- Eight hooks hold a round pressure door shut. This piece sits on the door's flange and is what one hook pulls against.
- Datum: the door's axis and the flange's flat outer face. The flange ends at radius 670 mm. A dished water jacket rises from the same face at radius 642.
- The hook's pad is a hexagon, 18 mm across flats, with one corner pointing outward. Its centre is at radius 667, and its face stops 20 mm outside the flange's face.
- The hook's shank is 50 mm wide and passes at radius 690.
- Load: gas at 1.1 bar pushes the door outward with 0.11 × 1,290,000 = 142 kN, so each hook holds 17.7 kN.
- It stays outside the vacuum, in workshop air, on a cooled door. The door's flange is stainless steel 304L, and the piece is welded to it.
- 96 a year.

The pad reaches radius 667 + 10.4 = 677.4 mm, which is 7.4 mm past the flange's rim. The strike therefore runs out to 685, so the whole pad has metal under it, and still leaves 5 mm to the hook's shank. Its inner edge is an arc at radius 648, 6 mm clear of the jacket.

The pad's centre lies 3 mm inside the rim. The clamping force thus presses the strike onto the flange, and the welds mainly keep it in place. Under the pad the pressure is 17,700 / 281 = 63 MPa, which S355 takes without hardening.

The plate is 20 mm thick because that is where the pad stops. It is 110 mm wide, so a 50 mm hook always lands well inside its ends.

Both arcs and the straight ends come from one laser cut in plate, which suits 96 a year. Being outside the vacuum, it can be plain steel, painted after welding with the pad's face masked. The flange is stainless, so the welds need 309L filler; plain steel wire would make them brittle.

The model, in FreeCAD:

```python
"""Strike."""

import math

import FreeCAD as App
import Part
from FreeCAD import Vector

FLANGE_R = 685  # the strike's outer arc; the door's own flange ends at 670
STRIKE_W, STRIKE_T, STRIKE_R = 110, 20, 648


def arc_ends(radius):
    """The points where a circle about the Y axis meets the two sides of the strike."""
    x = math.sqrt(radius**2 - (STRIKE_W / 2) ** 2)
    return Vector(x, 0, -STRIKE_W / 2), Vector(x, 0, STRIKE_W / 2)


inner_start, inner_end = arc_ends(STRIKE_R)
outer_start, outer_end = arc_ends(FLANGE_R)

profile = Part.Wire([
    Part.Arc(inner_start, Vector(STRIKE_R, 0, 0), inner_end).toShape(),
    Part.LineSegment(inner_end, outer_end).toShape(),
    Part.Arc(outer_end, Vector(FLANGE_R, 0, 0), outer_start).toShape(),
    Part.LineSegment(outer_start, inner_start).toShape(),
])
strike = Part.Face(profile).extrude(Vector(0, -STRIKE_T, 0))

result = strike
Part.show(result)
```
